Between a robot's base and its narrower screen tower runs a visible shoulder; 300 are needed yearly. With x from the centre line, y forward and z from the floor, the base has plan corners (±186, −355), (±356, 255), (±318, 350), and its top edge rises from z 423 at the rear to 451 at y 255. The tower stands at z 500 on corners (±120.5, −310), (±331, 252), (±300, 296). A steel deck lies at z 497. Three displays of 13 kg stand on the shoulder with ledges that reach 55 mm inside the tower's faces. Pegs on M5 threads hold them at (±256, 173), (±116, −202) and (±200, 254), and two 4 mm pins rise at (±305, 267). Cables and tower frame pass through the middle. At the rear a removable hood fills the gap between x −117 and 117, widening to ±183 at the edge.

The surface slopes all round and changes its angle on the way, which folded sheet can't follow without many seams. A 712 mm injection mould isn't worth its price at 300 a year, so the shoulder is vacuum formed in ABS, 3 mm thick, then trimmed, drilled and painted. All its walls widen downward, so it lifts off the form.

The flat top is exactly as thick as the gap between deck and displays. It lies on the steel, so the displays' 13 kg only squeeze it and never bend it. The opening starts 56 mm inside the tower's faces, just beyond the ledges.

Eight holes of 6.6 mm let the pegs' threads and the corner pins through to the deck; tightening the pegs clamps the shoulder without screws of its own. A concave blend of 30 mm softens the crease between the two slopes. The rear is cut 1 mm clear of the hood.

CAD program (FreeCAD, mm):

```python
"""Shoulder."""

import math
import FreeCAD as App
import Part
from FreeCAD import Vector

SKIN = 3
TRIM_R = 10
SEAM = 0.5
CLEAR = {3: 3.4, 4: 4.5, 5: 5.5, 6: 6.6, 8: 9}  # ISO 273, medium
TOWER_Z = 500
REAR_X, BASE_X, FRONT_X = 186, 356, 318  # the flanks stand plumb
REAR_Y, WIDEST_Y, FRONT_Y = -355, 255, 350
BASE = [(REAR_X, REAR_Y), (BASE_X, WIDEST_Y), (FRONT_X, FRONT_Y)]
HIGH_SEAM = (423, 451)
SPINE_Y, TOWER_REAR_X, FRAME_W, TOWER_ANGLE = -310, 120.5, 600, 20.5
TOWER_X = TOWER_REAR_X + FRAME_W * math.sin(math.radians(TOWER_ANGLE))
TOWER_Y = SPINE_Y + FRAME_W * math.cos(math.radians(TOWER_ANGLE))
CORNER_ANGLE = (90 - TOWER_ANGLE) / 2
TOWER_FRONT = TOWER_Y + (TOWER_X - FRAME_W / 2) / math.tan(math.radians(CORNER_ANGLE))  # the third screen
TOWER = [(TOWER_REAR_X, SPINE_Y), (TOWER_X, TOWER_Y), (FRAME_W / 2, TOWER_FRONT)]
HANG = (200, 42)
CORNER_PORT = 12
SHOULDER_CREASE, SHOULDER_CREASE_ZS, SHOULDER_EAVE, SHOULDER_OUT, SHOULDER_IN = [(135, -326), (336, 253), (304, 305)], (473, 491), (431, 460), 2, 56
SHOULDER_BLEND = 30
HOOD = [(117, -262), (117, -313), (131, -326.5), (183, -352), (183, -375)]
BIG = 2000


def both(half):
    """A right half and its mirror image, anticlockwise."""
    return [*half, *[(-x, y) for x, y in reversed(half)]]


def shifted(points, by, closed=True):
    """The line through points, moved to its left."""
    corners, out = [Vector(*p) for p in points], []
    for k, corner in enumerate(corners):
        ways = [corner - corners[k - 1]] if closed or k else []
        ways += [corners[(k + 1) % len(corners)] - corner] if closed or k < len(corners) - 1 else []
        a, b = [Vector(-way.y, way.x, 0).normalize() for way in (ways[0], ways[-1])]
        moved = corner + (a + b) * (by / (1 + a.dot(b)))
        out.append((moved.x, moved.y))
    return out


def inset(half, by):
    return shifted(both(half), by)[:len(half)]


def x_at(half, y):
    """Half the width of a plan at y, on its long side."""
    (x0, y0), (x1, y1) = half[:2]
    return x0 + (x1 - x0) * (y - y0) / (y1 - y0)


def tower_core(by, rear):
    """The tower's plan drawn in by so much, with its front corners cut."""
    side, front = shifted(TOWER[:2], by, closed=False), TOWER_FRONT - by
    return [(x_at(side, rear), rear), (x_at(side, front - 30), front - 30), (x_at(side, front - 30) - 20, front)]


def sloped(ys, zs):
    """The plane that rises from zs[0] at ys[0] to zs[1] at ys[1], as its height at y = 0 and its rise."""
    rise = (zs[1] - zs[0]) / (ys[1] - ys[0])
    return zs[0] - rise * ys[0], rise


def lowered(plane, by):
    z, rise = plane
    return z - by / math.hypot(1, rise), rise


def level(z):
    return z, 0


def height(plane, y):
    return plane[0] + plane[1] * y


HIGH_PLANE = sloped((REAR_Y, WIDEST_Y), HIGH_SEAM)
SCREEN_ALONG = Vector(math.sin(math.radians(TOWER_ANGLE)), math.cos(math.radians(TOWER_ANGLE)), 0)
SCREEN_IN = Vector(-SCREEN_ALONG.y, SCREEN_ALONG.x, 0)
SCREEN = (Vector(*TOWER[0]) + Vector(*TOWER[1])) * 0.5
CORNER = (Vector(*TOWER[1]) + Vector(*TOWER[2])) * 0.5
CORNER_IN = Vector(-math.cos(math.radians(CORNER_ANGLE)), -math.sin(math.radians(CORNER_ANGLE)), 0)

side_pegs = [SCREEN + SCREEN_ALONG * (s * HANG[0]) + SCREEN_IN * HANG[1] for s in (-1, 1)]
PEGS = both([(p.x, p.y) for p in side_pegs] + [(HANG[0], TOWER_FRONT - HANG[1])])
port = CORNER + CORNER_IN * CORNER_PORT
PORTS = both([(port.x, port.y)])
SHOULDER_HOLES = PEGS + PORTS


def outline(points, radius):
    """A flat wire through points, with rounded corners."""
    corners, bends = [Vector(*p) for p in points], []
    for k, corner in enumerate(corners):
        a = (corners[k - 1] - corner).normalize()
        b = (corners[(k + 1) % len(corners)] - corner).normalize()
        half = a.getAngle(b) / 2
        reach = radius / math.tan(half)
        middle = corner + (a + b).normalize() * (radius / math.sin(half) - radius)
        bends.append((corner + a * reach, middle, corner + b * reach))
    edges = []
    for k, bend in enumerate(bends):
        edges.append(Part.LineSegment(bends[k - 1][2], bend[0]).toShape())
        edges.append(Part.Arc(*bend).toShape())
    return Part.Wire(edges)


def between(low, high, ys=(-BIG, BIG)):
    """The room between two planes that slope along y."""
    corners = [Vector(-BIG, y, height(low, y)) for y in ys] + [Vector(-BIG, y, height(high, y)) for y in ys[::-1]]
    return Part.Face(Part.makePolygon(corners + corners[:1])).extrude(Vector(2 * BIG, 0, 0))


def ring(half, plane, radius, wall=0, lean=(1, 0)):
    """One outline of a formed cover, on a level or sloping plane. With wall, that of its inside: lean gives the step inward and down."""
    corners = [(x, y, height(plane, y) - wall * lean[1]) for x, y in shifted(both(half), wall * lean[0])]
    return outline(corners, radius - wall)


def formed(rings, creases):
    """Ruled facets through the rings, rounded at the creases: these give a radius to the numbers of their rings."""
    solid = Part.makeLoft(rings, True, True)
    for numbers, radius in creases.items():
        middles = [edge.CenterOfMass for k in numbers for edge in rings[k].Edges]
        solid = solid.makeFillet(radius, [edge for edge in solid.Edges if any((edge.CenterOfMass - middle).Length < 0.05 for middle in middles)])
    return solid


def shoulder_body(wall=0):
    """The outside of shoulder and hood, or with wall their inside, running on below the seam."""
    ys = (REAR_Y, WIDEST_Y)
    rings = [ring(inset(BASE, -3), lowered(HIGH_PLANE, 26 + wall), 8, wall), ring(BASE, sloped(ys, SHOULDER_EAVE), 8, wall, (1, 0.4)),
             ring(SHOULDER_CREASE, sloped([y for _, y in SHOULDER_CREASE[:2]], SHOULDER_CREASE_ZS), 8, wall, (0.77, 0.64)),
             ring(inset(TOWER, -SHOULDER_OUT), level(TOWER_Z), 8, wall, (0.54, 1))]
    return formed(rings, {(1, 3): 7 - wall, (2,): SHOULDER_BLEND + wall})


def shoulder_shell():
    shell = shoulder_body().common(between(HIGH_PLANE, level(BIG), (-400, 400)))
    return shell.cut(shoulder_body(SKIN))


def shoulder_opening():
    wires = [outline(both(tower_core(SHOULDER_IN, HOOD[0][1] - 10)), TRIM_R),
             outline(shifted(both(HOOD[::-1]), -2 * SEAM), TRIM_R)]
    core, hood = [Part.Face(wire).extrude(Vector(0, 0, BIG)) for wire in wires]
    return core.fuse(hood)


shoulder = shoulder_shell().cut(shoulder_opening())
depth = SKIN + 1.2
for x, y in SHOULDER_HOLES:
    shoulder = shoulder.cut(Part.makeCylinder(CLEAR[6] / 2, depth, Vector(x, y, TOWER_Z + 1 - depth)))

result = shoulder
Part.show(result)
```
